In a robot's wrist a long thin tube drives a bevel gear, and a second shaft runs inside it. The tube's wall is too thin to carry the gear, so it needs a separate end piece. Measure from the gear's front face:

- 0 to 31 mm: gear, bore 25 mm, keyway 8 wide to DIN 6885-1.
- 31 to 43 mm: ball bearing 25 × 47 × 12, which needs a shoulder behind it.
- 45.5 to 52.5 mm: lip seal for a 28 mm shaft. It is slid on from the tube's side, over the joint.
- From 59 mm: the tube, 28 mm outside, bored 22 mm for 42 mm.
- The inner shaft of 15 mm must pass freely. A seal round it at the tube's far end holds the oil that runs in between the two.
- 14 N m, reversing, at 3,025 rpm, with oil on the gear's side.

We build 300 a year.

Everything sits on one axis, so this is a turned piece of 42CrMo4, 99 mm long, with three ground diameters and a 17 mm bore. The bore clears the inner shaft by 1 mm all round.

- **25 mm, 43 long:** carries gear and bearing. A thin key sinks only 2 mm into the 4 mm wall and still fills the gear's standard keyway.
- **28 mm, 16 long:** this collar is the bearing's shoulder and the seal's track. It is hardened for the lip. Its edge toward the tube has a 20° cone, which opens the lip as the seal crosses the joint.
- **22.04 mm, 40 long:** pressed into the tube. An interference of 0.04 mm gives about 47 MPa between the two thin walls. Over that length, at a friction of 0.12, it holds some 170 N m, twelve times the load. No pin has to weaken the tube.

CAD program (FreeCAD, mm):

```python
"""Middle journal, along z: the gear's front face lies at z = -723, and the tube is toward +z."""

import math
import FreeCAD as App
import Part
from FreeCAD import Vector

FOREARM_LENGTH = 1000
MIDDLE_KEY = (8, 5, 22, 2)
BEARINGS = {6005: (25, 47, 12)}  # ISO 15: bore, outside, width
THIN_PRESS, NOSE_ANGLE = 0.04, 20  # on thin-walled seats; of the lead-in to a lip seal's track, DIN 3760
MITRE_FRONT = 22
FORK_BACK = 333
A5_STATION = 255
MIDDLE_BEARING = 308
MIDDLE_SHAFT = 28
JOURNAL = 25
JOURNAL_BORE = 17


def spun(profile):
    """A body of revolution about z, through corners (radius, z)."""
    points = [Vector(r, 0, z) for r, z in profile]
    face = Part.Face(Part.makePolygon(points + points[:1]))
    return face.revolve(Vector(0, 0, 0), Vector(0, 0, 1), 360)


def seal_nose(z, deep):
    """The cone that opens a seal's lip, on the edge at z."""
    return z, deep, deep / math.tan(math.radians(NOSE_ANGLE))


def keyway(d, z, key):
    """A keyway toward +x in a shaft along z."""
    wide, _, long, deep = key
    x, r, half = d / 2 - deep, wide / 2, (long - wide) / 2
    a, b = Vector(x, -r, z - half), Vector(x, r, z - half)
    c, e = Vector(x, r, z + half), Vector(x, -r, z + half)
    slot = Part.Wire([
        Part.Arc(a, Vector(x, 0, z - long / 2), b).toShape(),
        Part.LineSegment(b, c).toShape(),
        Part.Arc(c, Vector(x, 0, z + long / 2), e).toShape(),
        Part.LineSegment(e, a).toShape(),
    ])
    return Part.Face(slot).extrude(Vector(deep + 1, 0, 0))


MIDDLE_CLIP = MIDDLE_BEARING + BEARINGS[6005][2]
GEAR_KEY_AT = 36
TUBES_START = FORK_BACK + 3 - FOREARM_LENGTH
SPIGOT = 22
SPIGOT_LONG = 40

start = A5_STATION + MITRE_FRONT - FOREARM_LENGTH
shoulder = MIDDLE_CLIP - FOREARM_LENGTH
end = TUBES_START + SPIGOT_LONG
spigot = SPIGOT + THIN_PRESS
lead = 0.3
nose_z, nose_deep, nose_long = seal_nose(TUBES_START, 1.4)

blank = spun([
    (JOURNAL_BORE / 2, start),
    (JOURNAL / 2 - lead, start),
    (JOURNAL / 2, start + lead),
    (JOURNAL / 2, shoulder),
    (MIDDLE_SHAFT / 2 - lead, shoulder),
    (MIDDLE_SHAFT / 2, shoulder + lead),
    (MIDDLE_SHAFT / 2, nose_z - nose_long),
    (MIDDLE_SHAFT / 2 - nose_deep, nose_z),
    (spigot / 2, TUBES_START),
    (spigot / 2, end - lead),
    (spigot / 2 - lead, end),
    (JOURNAL_BORE / 2, end),
])

result = blank.cut(keyway(JOURNAL, A5_STATION + GEAR_KEY_AT - FOREARM_LENGTH, MIDDLE_KEY))
Part.show(result)
```
